If a robot's carriage overruns its working travel, an inductive switch on the floor must see it and trip the stop circuit. This part hangs from the carriage's side and passes in front of the switch. The carriage offers two M10 threads, 64 mm apart on a level line. The switch's axis is 290 mm below that line; its M18 face looks at the part from 4 mm behind the carriage's mounting plane and senses ordinary steel up to 8 mm away. The carriage passes at up to 1.5 m/s, and the switch must stay covered for at least 60 ms. Allow for shocks of 1 g across the track. 300 a year.

The switch senses steel, so a plain S235 plate is both the bracket and the target. At 1.5 m/s, 60 ms takes 90 mm, and the 18 mm face needs as much again as its own width to be wholly covered, so 108 mm; I make the plate 130 wide, which gives 75 ms.

It is 340 high. The two 11 mm holes sit 22 below the top edge, so the plate hangs 318 below the screws and ends 28 past the switch's axis. The M18 face, 9 mm in radius, is well covered even if the switch is mounted a little low.

The flat back bolts straight to the mounting plane, so the 4 mm gap needs no spacer. Thickness is set by that gap: at 6 mm, a steady 1 g across the plate bends its free end by about 0.16 mm, and a sudden shock of 1 g by up to twice that, about 0.3 mm, so it neither touches the switch nor leaves its range. One laser cut makes it, with R4 corners, and it is painted.

The part in CadQuery (millimetres):

```python
"""Cam plate. The origin is the middle of its back, 148 below the line of the screws; y points up, and z = 0 lies on the carriage's mounting plane."""

import cadquery as cq

CLEAR = {3: 3.4, 4: 4.5, 5: 5.5, 6: 6.6, 8: 9, 10: 11, 12: 13.5, 16: 17.5, 20: 22}
SIDES = (-1, 1)


def pair(distance):
    return [(i * distance / 2, 0) for i in SIDES]


CAM_PLATE = (130, 340, 4)
CAM_HOLES = pair(64)
LIGHT_PLATE, CAM_DROP = 6, CAM_PLATE[1] / 2 - 22

width, height, corner = CAM_PLATE
thickness = LIGHT_PLATE

result = (
    cq.Workplane("XY")
    .rect(width, height)
    .extrude(thickness)
    .edges("|Z")
    .fillet(corner)
    .cut(
        cq.Workplane("XY")
        .pushPoints([(x, CAM_DROP) for x, _ in CAM_HOLES])
        .circle(CLEAR[10] / 2)
        .extrude(thickness)
    )
)
```
